A matching box returns its two variable capacitors to preset positions, so it must know where each one stands. Each drive shaft makes ten turns from stop to stop and reports through a ten-turn potentiometer. This part drives the potentiometer and must keep it off its own end stops.
- Driving pinion: brass, 30 teeth, module 1, 20 degrees, teeth thinned by 0.1 mm. Its axis is 35 mm from the potentiometer's.
- Measured from the end of the potentiometer's bush, the pinion's teeth lie from 0.5 to 6.5 mm.
- Potentiometer shaft: 6 mm in diameter, 13 mm long from the bush, with a flat 0.5 mm deep on its last 11 mm.
- Play at this shaft: below 1 degree.
- Load: only the potentiometer's friction. It runs dry, in air up to 60 °C, for years.
- Two per box, 800 a year.

The centre distance and the pinion settle the teeth: 2 × 35 - 30 = 40 at module 1. Ten turns of the drive become 10 × 30/40 = 7.5, well inside the potentiometer's ten.

Acetal runs on brass without grease, and the load is only friction. The blank is turned and reamed, then hobbed; 800 a year hardly repays a mould that has to hold tooth accuracy.

The teeth are 6 mm wide, like the pinion's, and 0.1 mm thin so that the pair cannot bind. Total play is 0.2 mm at 20 mm radius, or 0.6 degree in 2,700.

An 18 mm hub, 6 mm long, stands on the side away from the potentiometer, where its set screw can be reached. The screw bears on the shaft's flat, so the wheel cannot slip and lose the preset. The hub's 6 mm wall gives the M3 thread twelve pitches in plastic, and it lies far below the 37.5 mm root circle, clear of the hob.

The model, in CadQuery:

```python
"""Gear wheel.

z = 0 is the toothed face next to the potentiometer, 0.5 mm from the end of its bush; +z points away from the bush.
"""

from math import acos, cos, pi, radians, sin, tan
import cadquery as cq

MODULE = 1
WHEEL_TEETH = 40
BACKLASH = 0.1
FACE = 6
WHEEL_HUB = 18
HUB = 6
POT_SHAFT = 6


def gear(teeth, hub, bore):
    """Involute spur gear, 20 degrees, with an M3 set screw in its hub."""
    pitch_r = MODULE * teeth / 2
    base_r, root_r, tip_r = pitch_r * cos(radians(20)), pitch_r - 1.25 * MODULE, pitch_r + MODULE

    def roll(r):
        angle = acos(min(1, base_r / r))
        return tan(angle) - angle

    def flank(r, side):
        half = (pi * MODULE / 2 - BACKLASH) / (2 * pitch_r) + roll(pitch_r) - roll(r)
        return (r * cos(half), side * r * sin(half))

    foot_r = root_r - 0.05
    tooth = (
        cq.Workplane("XY")
        .moveTo(*flank(foot_r, -1))
        .threePointArc(flank(pitch_r, -1), flank(tip_r, -1))
        .lineTo(*flank(tip_r, 1))
        .threePointArc(flank(pitch_r, 1), flank(foot_r, 1))
        .close()
        .extrude(FACE)
        .val()
    )
    ring = (
        cq.Workplane("XY")
        .polarArray(0, 0, 360, teeth)
        .eachpoint(lambda loc: tooth.moved(loc), useLocalCoordinates=True)
    )
    screw = cq.Workplane("YZ", origin=(0, 0, FACE + HUB / 2)).circle(3 / 2).extrude(hub / 2)
    return (
        cq.Workplane("XY")
        .circle(root_r)
        .extrude(FACE)
        .union(ring)
        .union(cq.Workplane("XY", origin=(0, 0, FACE)).circle(hub / 2).extrude(HUB))
        .cut(cq.Workplane("XY").circle(bore / 2).extrude(FACE + HUB))
        .cut(screw)
    )


result = gear(WHEEL_TEETH, WHEEL_HUB, POT_SHAFT)
```
